This is the right-hand outer skin of a low indoor carrier, from the rear hatch round the corner and along the side.

Datums in mm: x forward from the drive axle, y from the centreline, z from the floor.
- Outer faces at y = 310 and x = -435, with a 70 radius between them to match the deck. The drive tyre reaches y = 292.
- Height from z = 48 to 306, under a light band at 307.
- Rear: a hatch overlaps it and is screwed on from outside with M4 at y = 138, z = 90, 186 and 282. The battery opening starts at y = 125.
- Front: below z = 210 it meets the nose, whose edge runs from x = 82 at the foot to 71 at z = 210. Above that it meets the front cover at x = 340.6.
- A stop-button cup with a 61.2 neck and a 68 lip sits at x = -255, z = 205.
- Separate brackets on the inner face carry it. Hands will grip its edges.
- 200 a year.

The skin curves in one direction only, so it can be cut flat and rolled at a single corner, with no press tool. The blank is about 930 mm long. I use 2 mm 5052 aluminium, which rolls well, takes the brackets by spot welding and leaves 16 mm to the tyre.

Below z = 210 the front edge slopes with the nose and stays about 0.6 mm behind it. Above, a strip 96 mm high runs on over the scanner's slot to x = 340, with a 0.6 mm seam to the next cover.

The cup's hole is 62 mm, which its lip hides. Three 5.4 mm holes beside the hatch take pressed-in M4 nuts, as nobody can reach behind the skin once it is fitted.

The cut edges are broken by 0.4 mm all round the skin, outside and inside. Powder coat would not stay on a sharp edge. Breaking the inside only along the foot, where fingers hook under it, would leave it sharp at the battery opening, along the top, at the front and under the strip over the scanner's slot. A hand that reaches for the battery or lifts the cover off meets those edges too.

The model, in OpenSCAD:

```openscad
// Right cover. Here y is positive to the left, so the cover lies at negative y, with its outer face at y = -310.

$fn = 192;
eps = 0.01;

HALF_W = 310;
FRONT_X = 435;
CORNER_R = 70;
REAR_X = -FRONT_X;
SKIRT_Z = 48;
SLOT_Z = 210;
COVER_TOP = 306;
SHEET = 2;
EDGE_BREAK = 0.4;  // on the cut edges that a hand meets
CLINCH_HOLE = 5.4;
STOP_X = -255;
STOP_Z = 205;
CUP_HOLE = 62;
HATCH_Y = 125;
PANEL_SCREW_Y = 138;
PANEL_SCREW_Z = [90, 186, 282];
SEAM_X = 340;
NOSE_T = 2;
DRAFT = 3;
LIP_Z = 80;
WALL_X = 292;
WALL_Y = 60;
WALL_ANGLE = 50;
CORNER_Y = HALF_W - CORNER_R;

// Where the slot's back wall lies at y and z.
function wall_x(y, z, behind = 0) =
    WALL_X - (y - WALL_Y) / tan(WALL_ANGLE)
    - (behind + (z - LIP_Z) * tan(DRAFT)) / sin(WALL_ANGLE);

// Where the side cover's edge lies behind the nose's wing.
function slot_end(z) = wall_x(HALF_W, z, NOSE_T + 0.5);

// A block with straight sides and round corners, its inset going from inset0 at z0 to inset1 at z1.
module plan(z0, z1, inset0 = 0, inset1 = 0) {
    hull()
        for (x = [REAR_X + CORNER_R, FRONT_X], y = [-CORNER_Y, CORNER_Y])
            translate([x, y, z0])
                cylinder(h = z1 - z0, r1 = CORNER_R - inset0, r2 = CORNER_R - inset1);
}

// The space inside the skin, flared at the skirt and at the top to break the inner edges.
module inside() {
    near = SHEET + eps;
    wide = SHEET - EDGE_BREAK - eps;
    plan(SKIRT_Z - 1, COVER_TOP + 1, SHEET, SHEET);
    plan(SKIRT_Z - eps, SKIRT_Z + EDGE_BREAK + eps, wide, near);
    plan(COVER_TOP - EDGE_BREAK - eps, COVER_TOP + eps, near, wide);
}

// The stretch from the hatch to the seam, with the edges of both ends broken.
module stretch() {
    b = EDGE_BREAK;
    polygon([
        [REAR_X - 1, HATCH_Y + b + 1],
        [REAR_X + b, HATCH_Y],
        [REAR_X + SHEET - b, HATCH_Y],
        [REAR_X + SHEET + 1, HATCH_Y + b + 1],
        [SEAM_X - b - 1, HALF_W - SHEET - 1],
        [SEAM_X, HALF_W - SHEET + b],
        [SEAM_X, HALF_W - b],
        [SEAM_X - b - 1, HALF_W + 1],
        [REAR_X - 1, HALF_W + 1]
    ]);
}

// A stretch of the rolled skin.
module cover_strip() {
    intersection() {
        difference() {
            hull() {
                plan(SKIRT_Z, COVER_TOP, EDGE_BREAK, EDGE_BREAK);
                plan(SKIRT_Z + EDGE_BREAK, COVER_TOP - EDGE_BREAK);
            }
            inside();
        }
        translate([0, 0, SKIRT_Z - 1])
            linear_extrude(COVER_TOP - SKIRT_Z + 2)
                stretch();
    }
}

module slot_outline() {
    polygon([
        [slot_end(0), 0],
        [FRONT_X, 0],
        [FRONT_X, SLOT_Z],
        [slot_end(SLOT_Z), SLOT_Z]
    ]);
}

// The slot's cutter, flared at both faces of the sheet.
module slot() {
    translate([0, HALF_W - SHEET / 2, 0])
        rotate([90, 0, 0]) {
            linear_extrude(SHEET + 2, center = true)
                slot_outline();
            for (face = [0, 1])
                mirror([0, 0, face])
                    hull() {
                        translate([0, 0, SHEET / 2 - EDGE_BREAK])
                            linear_extrude(eps)
                                slot_outline();
                        translate([0, 0, SHEET / 2])
                            linear_extrude(eps)
                                offset(delta = EDGE_BREAK)
                                    slot_outline();
                    }
        }
}

// The left one, from the hatch round the rear corner and along the side; the slot is cut out of it.
module left_cover() {
    difference() {
        cover_strip();
        slot();
        translate([STOP_X, HALF_W + 1, STOP_Z])
            rotate([90, 0, 0])
                cylinder(h = SHEET + 2, d = CUP_HOLE);
        for (z = PANEL_SCREW_Z)
            translate([REAR_X - 1, PANEL_SCREW_Y, z])
                rotate([0, 90, 0])
                    cylinder(h = SHEET + 2, d = CLINCH_HOLE);
    }
}

mirror([0, 1, 0])
    left_cover();
```
